A robot's battery lies on a flat floor plate, and something has to hold it at each end. Design that piece; we need 24 a year.

The battery weighs 4.3 kg. Its end face is upright, 144 mm wide and 76 mm high, and packs may differ by 2 mm at each end. A rubber strip, 25 mm high and 3 mm thick, goes between piece and battery and should be squeezed by about 0.5 mm.

The floor plate has two M4 threads, 70 mm apart and 22.5 mm out from the battery's nominal end. The battery's handle begins 47 mm above the plate and its plug, over one end of the piece, 41 mm; a side panel stands 38 mm from the battery's end. If the robot lies on its side, one piece takes the battery's whole weight. At one end the attendant removes it at the venue.

An angle does this with one fold: a foot on the plate and a leg against the rubber. It is laser-cut and bent from 3 mm 5052-H32, which folds over a 4 mm inside radius.

The leg is 36 mm high, so the 25 mm strip sits fully on it and the handle and plug stay clear. The foot reaches 31 mm, short of the side panel. At 100 mm long the angle has room for both screws.

On its side, the battery presses with 4.3 × 9.81 = 42 N, about 19 mm above the foot, and the squeezed rubber adds at most 45 N. That bends the leg by 87 × 19 / 150 = 11 MPa, which is very little.

Two slots, 4.5 mm wide with 5 mm of travel, let the angle move 2.5 mm either way. The attendant pushes it up until the rubber gives, then tightens the screws. The strip must be soft cellular rubber for that: 90 mm of it gives 0.5 mm at about 0.02 MPa, or 0.02 × 90 × 25 = 45 N. Solid rubber of 3 MPa would take 3 × 0.5 / 3 × 90 × 25 = 1,125 N, which no hand can push. The free corners are rounded to 4 mm for hands.

The part in FreeCAD (millimetres):

```python
"""Battery keeper."""

import math
import FreeCAD as App
import Part
from FreeCAD import Vector

CLEAR = {2.5: 2.9, 3: 3.4, 4: 4.5, 5: 5.5, 6: 6.6, 8: 9}
KEEPER_L = 100
KEEPER_H = 36
KEEPER_FOOT = 31
KEEPER_T = 3
KEEPER_SLOT = (20, 5)


def slots(points, width, travel, depth):
    """Slots that run along y, cut so deep along z."""
    r, s = width / 2, travel / 2
    shapes = []
    for x, y in points:
        a, b = Vector(x + r, y - s, 0), Vector(x + r, y + s, 0)
        c, d = Vector(x - r, y + s, 0), Vector(x - r, y - s, 0)
        wire = Part.Wire([
            Part.LineSegment(a, b).toShape(),
            Part.Arc(b, Vector(x, y + s + r, 0), c).toShape(),
            Part.LineSegment(c, d).toShape(),
            Part.Arc(d, Vector(x, y - s - r, 0), a).toShape(),
        ])
        shapes.append(Part.Face(wire).extrude(Vector(0, 0, depth)))
    return shapes


def folded(length, foot, height, t, radius):
    """Angle of thickness t, with its outer faces on y = 0 and z = 0 and the bend's inner radius given."""
    h = length / 2
    r = radius + t
    outer = r - r * math.cos(math.radians(45))
    inner = r - radius * math.cos(math.radians(45))
    foot_side = Part.makePolygon([Vector(-h, r, 0), Vector(-h, foot, 0), Vector(-h, foot, t), Vector(-h, r, t)])
    leg_side = Part.makePolygon([Vector(-h, t, r), Vector(-h, t, height), Vector(-h, 0, height), Vector(-h, 0, r)])
    inside = Part.Arc(Vector(-h, r, t), Vector(-h, inner, inner), Vector(-h, t, r)).toShape()
    outside = Part.Arc(Vector(-h, 0, r), Vector(-h, outer, outer), Vector(-h, r, 0)).toShape()
    profile = Part.Wire(foot_side.Edges + [inside] + leg_side.Edges + [outside])
    return Part.Face(profile).extrude(Vector(length, 0, 0))


KEEPER_SCREWS = [(s * (KEEPER_L / 2 - 15), KEEPER_SLOT[0]) for s in (-1, 1)]


def make_battery_keeper():
    """An angle at each end of the battery, pushed up in its slots until the pad is squeezed.
    z = 0 is the floor plate's top; y = 0 is the leg's face on the rubber, 2.5 outside the battery's nominal end."""
    p = folded(KEEPER_L, KEEPER_FOOT, KEEPER_H, KEEPER_T, 4)
    # the free corners of foot and leg: the only edges as long as the sheet is thick
    corners = [e for e in p.Edges if abs(e.Length - KEEPER_T) < 1e-4]
    p = p.makeFillet(4, corners)
    return p.cut(slots(KEEPER_SCREWS, CLEAR[4], KEEPER_SLOT[1], KEEPER_T))


result = make_battery_keeper()
Part.show(result)
```
